- Keeps a plain gear shaft from sliding out of its gearbox.
- The shaft is 2 mm steel wire with no groove or shoulder. It lies loosely in 2.1 mm holes and stands 5 mm out of the steel wall at each end.
- One of these goes on each end, fitted by a pupil who has a bench vice, its outer face flush with the shaft's end.
- It must not pinch the wall: the shaft may turn or stand still as it likes.
- The gears bear on the walls, so the only load is a stray push along the shaft.
- Dry indoor use. Each robot has two such shafts, which makes 80,000 pieces a year.

With a plain shaft and almost no load, friction is enough to hold. A nylon bush with a 1.95 mm bore grips the 2 mm wire by 0.05 mm and gives a little as it is pressed on, so it needs no screw or clip.

Its length follows from the way it is fitted. The pupil presses until collar and shaft end are flush. At 4.8 mm long on a 5 mm stub, it then stands 0.2 mm off the wall, with nothing to measure. The length also gives the grip plenty of surface.

The outside is 5.6 mm, far wider than the wall's hole, so it cannot pull through. It has 1° of draft, and both mouths of the bore are chamfered 0.3 mm, so the collar starts on the shaft from either end. It is a plain two-part moulding with one core pin.

The part in build123d (millimetres):

```python
"""Collar."""

import math
from build123d import *

ON_BASE = (Align.CENTER, Align.CENTER, Align.MIN)
LAY_D = 2
SHAFT_CHAMFER = 0.3
PRESS_FIT = 0.05
COLLAR_D, COLLAR_L = 5.6, 4.8
DRAFT = 1


def drafted_hub(diameter, length, draft=DRAFT):
    """A hub on z = 0 that narrows upward."""
    with BuildPart() as hub:
        Cone(diameter / 2, diameter / 2 - length * math.tan(math.radians(draft)), length, align=ON_BASE)
    return hub.part


def lead_in(part, bore):
    """The two mouths of the bore on the z axis."""
    rims = part.edges().filter_by(GeomType.CIRCLE).filter_by(lambda e: abs(e.radius - bore / 2) < 1e-4 and math.hypot(e.arc_center.X, e.arc_center.Y) < 1e-4)
    return rims.group_by(Axis.Z)[0] + rims.group_by(Axis.Z)[-1]


with BuildPart() as collar:
    add(drafted_hub(COLLAR_D, COLLAR_L))
    Hole((LAY_D - PRESS_FIT) / 2)
    chamfer(lead_in(collar, LAY_D - PRESS_FIT), SHAFT_CHAMFER)

result = collar.part
```
